- Holds the lower end of a diagonal brace on the foot of a mobile gantry frame.
- Datum: top face of the foot, at the middle of the part; x toward the post, z up.
- Foot: aluminium bar 40 mm wide, with a slot for M8 nuts along x.
- Brace: 40 mm square, leaning 30° from vertical toward the post. Two M6 bolts cross it at (x -17, z 32) and (x -6, z 51). Its square-cut end has its lowest corner at (x -7, z 10).
- Force along the brace: up to 350 N either way, when someone pushes the top of the machine.
- Near the floor, where it gets knocked and mopped.
- We build 400 a year.

A U of 2 mm sheet grips the brace on both flanks and sits flat on the foot. Inside it is 40.3 mm wide, so the brace enters with 0.15 mm on each side. The load is small: 350 N over two bolts and two cheeks is 88 N a hole, or about 7 MPa on 6 × 2 mm.

Laser cutting and two bends need no dedicated tool at this volume. Stainless steel needs no coating that knocks could chip.

The base is 62 mm long, with two M8 screws 36 mm apart. The outer screw's head stands under the slanting brace end and clears it by over 2 mm. The cheeks rise to 64 mm, 13 mm past the upper bolt. Their outer corner is cut away roughly along the brace's lean, leaving 11.6 mm from the lower bolt's centre to the edge.

The model, in build123d:

```python
"""Foot clevis."""

import math
from build123d import *

PROFILE = 40
CASTER_HEIGHT = 84
CASTER_PLATE_T = 10
BASE_Z = CASTER_HEIGHT + CASTER_PLATE_T + PROFILE
BRACE_ANGLE = 30
BRACE_FOOT_Y = 462
BRACE_FOOT_Z = 154
BRACE_BOLTS_LOW = (14, 36)
CLEVIS_T, CLEVIS_WIDTH = 2, PROFILE + 0.3
FOOT_CLEVIS_Y, FOOT_CLEVIS_SCREWS = 438, 36
FOOT_CHEEK = [(-31, 0), (31, 0), (31, 64, 6), (-14, 64, 6), (-31, 30, 6)]
CLEARANCE = {3: 3.4, 4: 4.5, 5: 5.5, 6: 6.6, 8: 9}
Y = Vector(0, 1, 0)


def mirrored(half):
    """The whole outline from its half on +x."""
    return [*half, *((-p[0], *p[1:]) for p in reversed(half))]


def outline(points):
    """A sketch through (x, y) or (x, y, corner radius)."""
    with BuildSketch() as sketch:
        Polygon(*(p[:2] for p in points), align=None)
        for x, y, radius in (p for p in points if len(p) == 3):
            fillet(sketch.vertices().sort_by_distance((x, y, 0))[0], radius)
    return sketch.sketch


def facing(normal, points):
    return Locations(*(Plane(origin=p, z_dir=normal).location for p in points))


def channel(width, height, t):
    """A bent U, open upward, with an inside radius of one thickness."""
    return outline(mirrored([(width / 2, 0, 2 * t), (width / 2, height), (width / 2 - t, height), (width / 2 - t, t, t)]))


def on_brace(distance):
    """(y, z) on the brace's centre line, in the machine's axes: y outward from the middle of the post, z up from the floor."""
    lean = math.radians(BRACE_ANGLE)
    return BRACE_FOOT_Y - distance * math.sin(lean), BRACE_FOOT_Z + distance * math.cos(lean)


FOOT_CHEEK_HOLES = [(FOOT_CLEVIS_Y - y, z - BASE_Z) for y, z in map(on_brace, BRACE_BOLTS_LOW)]
cheek = FOOT_CHEEK
holes = FOOT_CHEEK_HOLES
screws = FOOT_CLEVIS_SCREWS

with BuildPart() as bracket:
    extrude(Plane.YZ * channel(CLEVIS_WIDTH + 2 * CLEVIS_T, 100, CLEVIS_T), PROFILE, both=True)
    extrude(Plane.XZ * outline(cheek), PROFILE, both=True, mode=Mode.INTERSECT)
    with facing(Y, [(x, 0, z) for x, z in holes]):
        Hole(CLEARANCE[6] / 2)
    with GridLocations(screws, 0, 2, 1):
        Hole(CLEARANCE[8] / 2)

result = bracket.part
```
